In a camera robot, each drive hangs in a fork that rolls slowly, up to 45 degrees each way, about a level shaft. Design the shaft. Zero is the inner bearing's far face, and distances run outward along the axis.

1. Two ball bearings, 8 x 16 x 5 mm, carry it at 0 to 5 and 39 to 44 mm. Their inner rings are 10.6 mm across, and only these may be touched.
2. The fork has an 8 mm bore from 44 to 56.5 mm. Its boss must be drawn against the outer bearing's inner ring. The bore's far end is countersunk for an M5 flat-head screw 10 mm long.
3. The drive pulls across the axis at 86.5 mm, with 65 N rated and 130 N peak.
4. The fork must come off for service.
5. Dry indoor air. We need 180 a year.

Both inner rings need a shoulder between them, so the shaft is a 10 mm collar with a journal at each end. It is turned from drawn 303 bar of that size, and the collar keeps the bar's surface. At 10 mm it stays inside the 10.6 mm rings. The journals are 8.005 mm, a light press in the bearings.

Beyond the outer bearing a 7.98 mm spigot enters the fork's bore. It is 9 mm long and ends 3.5 mm short of the bore's far face, so the M5 screw pulls the fork onto the ring and not onto the spigot. It engages 6.5 mm of a thread 9 mm deep.

The weakest section is the spigot's root, where that thread hollows it to 5 mm. At peak load the moment is 130 × 42.5 = 5,525 N mm. Over 42 mm³ that is 131 MPa. The screw, set to 2 N m, adds 2,000 N / 30 mm² = 66 MPa. Even annealed 303 yields at about 240 MPa.

CAD program (CadQuery, mm):

```python
"""Fork shaft. Along z from the inner bearing's far face; both inner rings stand against its collar."""

from math import radians, tan
import cadquery as cq

PITCH = {2.5: 0.45, 3: 0.5, 4: 0.7, 5: 0.8, 6: 1, 8: 1.25, 12: 1.75}  # ISO coarse threads
LEAD_IN = 0.3
ARM_END = 156
CAP_LIP = 1.5
BEARING_BORE = 8
BEARING_W = 5
SEAT_FIT = 0.005  # k5 on the bearing journals
BORE_FLOOR = 109.6
SPRING_H = 0.9
SHAFT_AT = BORE_FLOOR + SPRING_H
SHOULDER_D = 10
SHAFT_SPIGOT, SHAFT_SPIGOT_D, SHAFT_TAP, SHAFT_DRILL = 9, 7.98, 9, 12
SHAFT_SPAN = ARM_END - CAP_LIP - SHAFT_AT


def turn_profile(points):
    """The half section (radius, z) of a round piece, to be revolved about z."""
    return cq.Workplane("XZ").polyline(points).close()


def drill_profile(d, depth, mouth=0.0, tap=None, tap_depth=0.0):
    """Half section of a blind hole from z = 0 downward, with the drill's point of 118 degrees; a thread is at its major diameter."""
    wide = tap or d
    points = [(0, 0), (wide / 2 + mouth, 0)] + [(wide / 2, -mouth)] * bool(mouth)
    points += [(wide / 2, -tap_depth), (d / 2, -tap_depth)] * bool(tap)
    return points + [(d / 2, -depth), (0, -depth - d / 2 / tan(radians(59)))]


def tapped_hole(size, thread, depth):
    profile = drill_profile(size - PITCH[size], depth, LEAD_IN, size, thread)
    return turn_profile(profile).revolve(360, (0, 0, 0), (0, 1, 0))


r, tip = (BEARING_BORE + SEAT_FIT) / 2, SHAFT_SPAN + SHAFT_SPIGOT
spigot, collar = SHAFT_SPIGOT_D / 2, SHOULDER_D / 2
shaft = (
    turn_profile([(0, 0), (r - LEAD_IN, 0), (r, LEAD_IN), (r, BEARING_W), (collar, BEARING_W), (collar, SHAFT_SPAN - BEARING_W), (r, SHAFT_SPAN - BEARING_W),
                  (r, SHAFT_SPAN - LEAD_IN), (spigot, SHAFT_SPAN), (spigot, tip - LEAD_IN), (spigot - LEAD_IN, tip), (0, tip)])
    .revolve(360, (0, 0, 0), (0, 1, 0))
    .cut(tapped_hole(5, SHAFT_TAP, SHAFT_DRILL).translate((0, 0, tip)))
)

result = shaft
```
